- Joins a servo motor and a strain wave reducer to a robot's cast housing, and keeps the reducer's grease in.
- Datum: the reducer's seat, on the common axis. "Behind" means toward the motor.
- Reducer: flange Ø110 with eight Ø4.5 holes on Ø102. Inside Ø87 its diaphragm must flex freely.
- Housing: Ø88 H7 bore, 16 mm deep. Its face is 4 mm behind the datum, with eight M4 threads on Ø102.
- Guard ring: at one of the two joints that use this piece, a ring of 115 mm bore turns round it, in front of the housing's face.
- Motor: 60 mm square, face 11 mm behind the datum, four M5 screws on Ø70.
- A separate seal carrier, Ø60.5 with an O-ring, centres the motor. Its conical lip, Ø62 at the motor's face, is held between this piece and the motor. Motor, carrier and the Ø59.9 wave generator must draw out together toward the motor, and go back without cutting the O-ring.
- Motor and reducer must be closely concentric; the housing matters less.
- Peak torque 176 N m. 600 a year.

Concentricity between motor and gear rules this piece, so it is turned from 6061, with the reducer's Ø110 pilot and the carrier's Ø60.5 bore cut in one chucking. The spigot into the housing is Ø87.9, a loose 0.1 mm, so that it doesn't fight those two.

The disc is Ø114, which leaves 0.5 mm all round to the guard ring. A rim 3 mm high surrounds the reducer's flange, and 4 mm of metal lies between flange and housing. The reducer's own eight screws pass through and clamp the stack. Inside Ø87 the seat is sunk 1 mm to free the diaphragm.

An O-ring groove of 90 mm bore, 1.5 deep, fits between that relief and the screw holes. The motor's M5 threads lie inside the O-ring, so they are blind, with 6.8 mm of thread; drilled through, they would leak grease.

At the motor end the carrier's bore opens in a 20 degree cone to Ø62.3, which squeezes the O-ring in gently and then houses the carrier's lip. The piece is anodised.

The part in CadQuery (millimetres):

```python
"""Large adapter."""

import math
import cadquery as cq

lead, seal_lead = 0.5, math.tan(math.radians(20))  # lead-in chamfers; the slope of those that a seal slides over
drill_point = 140

motor_circle, motor_screws = 70, 4
motor_screw, motor_pitch = 5, 0.8
hat_d, hat_circle, hat_race = 110, 102, 86
hat_clear = 4.5
hat_screws = 8
hat_relief = 1  # each seat is sunk inside the clamped flange, so that the diaphragm flexes free
adapter_d, spigot_d, disc, rim, o_ring = 114, 88, 4, 3, 90
adapter_floor, adapter_play = 11, 0.1
cord_width, cord_depth = 2.7, 1.5  # of an O-ring's groove
holder_d = 60.5
holder_cone = 2.5


def spun(profile):
    """A profile (radius, height) revolved about the Z axis."""
    return cq.Workplane("XZ").polyline(profile).close().revolve(360, (0, 0), (0, 1))


# Spigot for the housing, pilot for the reducer, relief for its diaphragm, and the bore for the seal's holder
spigot, relief = (spigot_d - adapter_play) / 2, hat_race / 2 + 0.5
adapter_profile = [
    (spigot - lead, -adapter_floor),
    (spigot, -adapter_floor + lead),
    (spigot, -disc),
    (adapter_d / 2 - lead, -disc),
    (adapter_d / 2, -disc + lead),
    (adapter_d / 2, rim - lead),
    (adapter_d / 2 - lead, rim),
    (hat_d / 2 + lead, rim),
    (hat_d / 2, rim - lead),
    (hat_d / 2, 0),
    (relief, 0),
    (relief, -hat_relief),
    (holder_d / 2, -hat_relief),
    (holder_d / 2, holder_cone - adapter_floor),
    (holder_d / 2 + holder_cone * seal_lead, -adapter_floor),
]

o_groove = (
    cq.Workplane("XY")
    .circle(o_ring / 2 + cord_width)
    .circle(o_ring / 2)
    .extrude(-cord_depth)
)

hat_holes = (
    cq.Workplane("XY")
    .polarArray(hat_circle / 2, 180 / hat_screws, 360, hat_screws)
    .circle(hat_clear / 2)
    .extrude(-(disc + 1))
)

# The motor's holes lie inside the O-ring, so they are blind.
thread_depth, runout = 6.8, 2  # runout: pitches that the drill goes deeper
drill_r = (motor_screw - motor_pitch) / 2
thread_top = -adapter_floor + thread_depth
drill_top = thread_top + runout * motor_pitch
tapped = spun([
    (0, -adapter_floor),
    (motor_screw / 2, -adapter_floor),
    (motor_screw / 2, thread_top),
    (drill_r, thread_top),
    (drill_r, drill_top),
    (0, drill_top + drill_r / math.tan(math.radians(drill_point / 2))),
])
motor_holes = (
    cq.Workplane("XY")
    .polarArray(motor_circle / 2, 45, 360, motor_screws)
    .eachpoint(lambda spot: tapped.val().moved(spot))
)

result = spun(adapter_profile).cut(o_groove).cut(hat_holes).cut(motor_holes)
```
